- It carries and turns one driven wheel of a tracked toy, overhung from its gearbox.
- Positions run outward from the inner end of the inner bush.
- Two bronze bushes, 6 mm bore: 0 to 4 mm and 18.6 to 22.6 mm. The gearbox seat closes at -1 mm.
- A nylon gear with a 5.84 mm bore is pressed on from 12.9 to 18.4 mm. It comes over the outer end.
- Plastic wheel hub: round seat of 6.0 to 6.1 mm from 26.5 to 31.5 mm, then a hexagon socket from 37 to 49 mm, which narrows from 5.26 to 5.05 mm across flats. The socket's 2 mm floor is clamped to the shaft's end by an M3 x 8 screw with a 0.5 mm washer.
- Loads: 0.2 N m, and 50 N across the shaft at 51.4 mm.
- Dry rooms. 100,000 a year.

The overhang decides the material. At the start of the hexagon, 31 mm out, 50 N has a lever of 20.4 mm. That is 1,020 N mm on a section of 13 mm³, or 78 MPa. At the outer bush it is 1,440 N mm on 20.6 mm³, or 70 MPa. Mild cold-heading steel carries both easily.

The shaft is 49.5 mm long. Its round part is 5.94 mm, for 0.06 mm clearance in the bushes. The hexagon is 18 mm long and 5 mm across flats. Its corners measure 5.77 mm, so gear and outer bush slide over it, and the wheel is driven without a cross pin.

The gear's seat is knurled, because a smooth one would let the gear slip. There, moisture and creep leave about 3 MPa of the nylon's press. On 103 mm² of seat, with a friction of 0.2 and a radius of 2.97 mm, that holds 0.18 N m, short of the 0.2 N m load. So a straight knurl is rolled from 13 to 18 mm after heading, 6.0 mm over its crests. It raises the press from 0.10 to 0.16 mm on the diameter, which leaves about 4.8 MPa. On 87 mm² round the crests, at a radius of 3 mm, that holds 0.25 N m, and nylon that creeps into the 36 grooves locks the gear besides. The bore stretches by 2.7%, where dry nylon yields at about 4%. Each bush comes on from its own end, so neither has to pass the knurl.

Heading forms round and hexagon from wire with no chips, which pays at 100,000 a year. The M3 hole is tapped afterwards, 9 mm deep. The screw reaches 5.5 mm into it. Chamfers at both ends lead the bushes, gear and wheel on.

The part in CadQuery (millimetres):

```python
"""Drive shaft, its outer end up along Z. The inner end of the inner bush lies at z = 35."""

import math
import cadquery as cq

SHAFT_D = 5.94
SHAFT_HEX = 5
SHAFT_X = (34.5, 84)
STEP_X = 66
AXLE_SCREW = (3, 8)
TAP_DEPTH = 9
KNURL_X = (48, 53)
KNURL_D = 6  # over its crests
KNURL_GROOVES = 36


def turned(profile):
    """The solid of a profile (r, z) about Z."""
    return cq.Workplane("XZ").polyline(profile).close().revolve(360, (0, 0, 0), (0, 1, 0))


def tapped_end(end):
    """The M3 hole for a wheel screw."""
    d, length = AXLE_SCREW[0], TAP_DEPTH
    return turned([(0, end), (d / 2, end), (d / 2, end - length), (1.25, end - length), (1.25, end - length - 1.5), (0, end - length - 2.25)])


start, end = SHAFT_X
(z0, z1), crest = KNURL_X, KNURL_D / 2

shaft = turned([
    (0, start), (SHAFT_D / 2 - 0.4, start), (SHAFT_D / 2, start + 0.4),
    (SHAFT_D / 2, z0 + 0.1), (crest, z0 + 0.2), (crest, z1 - 0.2), (SHAFT_D / 2, z1 - 0.1),
    (SHAFT_D / 2, STEP_X - 0.3), (2.5, STEP_X), (0, STEP_X),
])
hexagon = (
    cq.Workplane("XY", origin=(0, 0, STEP_X - 1))
    .polygon(6, 2 * SHAFT_HEX / math.sqrt(3))
    .extrude(end - STEP_X + 1)
    .intersect(turned([(0, start), (3, start), (3, end - 0.5), (2.45, end), (0, end)]))
)
shaft = shaft.union(hexagon).cut(tapped_end(end))

# The grooves of the rolled knurl that holds the gear
groove = (
    cq.Workplane("XY", origin=(0, 0, z0))
    .polyline([(-0.12, 0), (0.1, -0.22), (0.1, 0.22)])
    .close()
    .extrude(z1 - z0)
    .val()
)
grooves = (
    cq.Workplane("XY")
    .polarArray(crest, 180 / KNURL_GROOVES, 360, KNURL_GROOVES)
    .eachpoint(lambda loc: groove.moved(loc))
)

result = shaft.cut(grooves)
```
